Between the servo's first and second gears the speed drops 50:11. This part is the driven wheel. Take its lower face as zero, heights in mm.

An 11-tooth pinion, module 0.3, shift +0.5, drives it from an axis 9.15 away, with teeth from −0.45 to 1.65. A fixed boss of 6.6 diameter stands on the wheel's own axis and rises to 3.7, with a thrust face of 4.4 diameter at 4.0, so the wheel has to turn round it. The wheel hands its torque to a pinion whose lower shoulder lies at 4.1 and whose 11 teeth, module 0.3, shift +0.4, are turned to 3.7 diameter over the lowest 1.7.

Above 1.95 another pinion, 6.8 in diameter, turns on the driving axis. Above 6.45 a large wheel sweeps across.

Stall torque is 0.18 N m, reversing; speed is 2,550 rpm. Greased, closed gearbox. 3,000 a year.

The fixed boss fills the middle of the wheel, so the wheel becomes a bell: teeth on the lower rim, a sleeve round the boss and a closed top that grips the pinion.

The toothed rim is 1.3 mm high, which keeps it under the neighbouring pinion. The sleeve is 10 mm outside and 7.5 mm inside: 0.45 mm clear of the boss and 0.75 mm clear of that pinion. The whole bell is 5.8 mm high and passes 0.65 mm below the large wheel.

It is turned from 16MnCr5, hobbed and case-hardened to run against a steel pinion. The 1.7 mm top has a broached, toothed hole. This is 0.02 mm tight on the pinion's turned tips and slightly loose on the flanks, where retaining compound fills the gap. Tight flanks would act as wedges and could split the hard steel.

The model, in CadQuery:

```python
"""Bell wheel."""

from math import atan2, cos, hypot, pi, radians, sin, sqrt, tan
import cadquery as cq

lead_in = 0.3


class Gear:
    def __init__(self, module, teeth, shift, pressure_angle=20, backlash=0.02, topping=0):
        self.module = module
        self.teeth = teeth
        self.shift = shift
        self.pressure_angle = pressure_angle
        self.backlash = backlash
        self.topping = topping  # modules turned off the tips, which leaves them 0.4 module wide

    @property
    def pitch_d(self):
        return self.module * self.teeth

    @property
    def tip_d(self):
        return self.module * (self.teeth + 2 + 2 * (self.shift - self.topping))

    @property
    def root_d(self):
        return self.module * (self.teeth - 2.5 + 2 * self.shift)


second_wheel = Gear(0.3, 50, -0.5)
second_pinion = Gear(0.3, 11, 0.4, backlash=0.01, topping=0.1)
press = 0.02
play = 0.05
bush_flange_t = 0.3
second_face = 1.3
second_stub_d = 3.7
second_hole_d = 3.1
stub_flank_play = 0.02  # the wheels are tight on the stubs' tips only
bell_d, bell_bore, bell_top_t = 10, 7.5, 1.7
second_z = 25.9
motor_boss_z = 29.6
second_pinion_z = motor_boss_z + bush_flange_t + 2 * play
bell_h = second_pinion_z + bell_top_t - second_z


def polar(r, angle):
    return r * cos(angle), r * sin(angle)


def flank(gear, low_d, high_d, thinner=0):
    """Radius and half angle along one involute flank, from low_d up to high_d."""
    angle = radians(gear.pressure_angle)
    base_r = gear.pitch_d / 2 * cos(angle)
    thickness = gear.module * (pi / 2 + 2 * gear.shift * tan(angle)) - gear.backlash - thinner
    first, last = (sqrt(max((d / 2 / base_r) ** 2 - 1, 0)) for d in (low_d, high_d))
    rolls = [first, (first + last) / 2, last]
    return [(base_r * hypot(1, t), thickness / gear.pitch_d + tan(angle) - angle - t + atan2(t, 1)) for t in rolls]


def toothed(gear, z=0, low_d=None, high_d=None, thinner=0):
    """A gear's outline with round roots and a tooth on +X; low_d and high_d cut the teeth short."""
    root_d, foot_d, high_d = low_d or gear.root_d, low_d or gear.root_d + gear.module, high_d or gear.tip_d
    points, pitch = flank(gear, foot_d, high_d, thinner), 2 * pi / gear.teeth
    (base_r, foot), (middle_r, middle), (tip_r, tip) = points
    undercut = base_r > foot_d / 2 + 1e-6
    rim = cq.Workplane("XY", origin=(0, 0, z)).moveTo(*polar(foot_d / 2, -foot))
    for k in range(gear.teeth):
        a = k * pitch
        if undercut:
            rim = rim.lineTo(*polar(base_r, a - foot))
        rim = (
            rim.threePointArc(polar(middle_r, a - middle), polar(tip_r, a - tip))
            .threePointArc(polar(tip_r, a), polar(tip_r, a + tip))
            .threePointArc(polar(middle_r, a + middle), polar(base_r, a + foot))
        )
        if undercut:
            rim = rim.lineTo(*polar(foot_d / 2, a + foot))
        rim = rim.threePointArc(polar(root_d / 2, a + pitch / 2), polar(foot_d / 2, a + pitch - foot))
    return rim.close()


def turned(*corners):
    """A round piece, from the (diameter, height) corners of its half section."""
    section = cq.Workplane("XZ").polyline([(d / 2, z) for d, z in corners]).close()
    return section.revolve(360, (0, 0, 0), (0, 1, 0))


def stub_hole(pinion, hole_d, stub_d, z=0):
    """The broached hole that grips a pinion's stub teeth by their turned tips, and is keyed by their flanks."""
    return toothed(pinion, z, hole_d, stub_d - press, -stub_flank_play)


def bell_profile():
    """The bell's outside and its inside, each from the lower face up, as (diameter, height)."""
    outside = [(bell_d, second_face), (bell_d, bell_h - lead_in), (bell_d - 2 * lead_in, bell_h)]
    inside = [(bell_bore + 2 * lead_in, 0), (bell_bore, lead_in), (bell_bore, bell_h - bell_top_t)]
    return outside, inside


outside, inside = bell_profile()
result = (
    toothed(second_wheel)
    .extrude(second_face)
    .union(turned((0, second_face), *outside, (0, bell_h)))
    .cut(turned((0, 0), *inside, (0, bell_h - bell_top_t)))
    .cut(stub_hole(second_pinion, second_hole_d, second_stub_d, bell_h).extrude(-bell_top_t))
)
```
